A robot vacuum's dust bin has a lift-off cover, and air must not leak in between them at 2 kPa of suction. The cover has a lip, 4 mm deep, that hangs inside the bin's rim. All round, 1.8 mm is left between the lip and the bin's inner wall. In plan that wall is a straight front, 97.2 mm behind the robot's centre, two sides at x ±82.8 and a rear arc of radius 139.8 about the centre. Design the seal that fills the gap. It stays with the cover, which owners take off by hand to clean the filter, so it mustn't make the cover hard to fit or push it off its latches. Fine dust, dry indoor air. 50,000 a year.

A ring of soft closed-cell foam round the lip does this, die-cut from 3 mm sheet, so it needs no mould. Open-cell foam would let air through its pores at so light a squeeze. It is 2.4 mm wide in a 1.8 mm gap and is squeezed by a quarter. That takes up the tolerance of two large mouldings and still lets the cover slide in by hand.

The squeeze is sideways, between lip and wall, so the foam doesn't lift the cover against its latches as a gasket on the rim would. Its inner edge follows the lip, to which it is glued, and it comes away with the cover.

At 3 mm high it leaves the lowest 1 mm of the lip bare. The bare lip enters the bin first and guides the cover before the foam touches the wall.

The model, in CadQuery:

```python
"""Cover seal."""

import math

import cadquery as cq

GASKET = 3
COVER_SEAL = (2.4, 1.8)  # wide, and squeezed between the cover's lip and the bin
BIN_FRONT = 95
BIN_HALF = 85
BIN_R = 142
BIN_WALL = 2.2


def segment(half, front, radius):
    """The part of a disc behind y = front and within x = +-half."""
    side = math.sqrt(radius**2 - half**2)
    return (
        cq.Workplane("XY")
        .moveTo(-half, front)
        .lineTo(half, front)
        .lineTo(half, side)
        .threePointArc((0, radius), (-half, side))
        .close()
    )


def bin_plan(by):
    return segment(BIN_HALF - by, BIN_FRONT + by, BIN_R - by)


wide, squeezed = COVER_SEAL
seal = (
    bin_plan(BIN_WALL + squeezed - wide)
    .extrude(GASKET)
    .cut(bin_plan(BIN_WALL + squeezed).extrude(GASKET))
)

result = seal
```
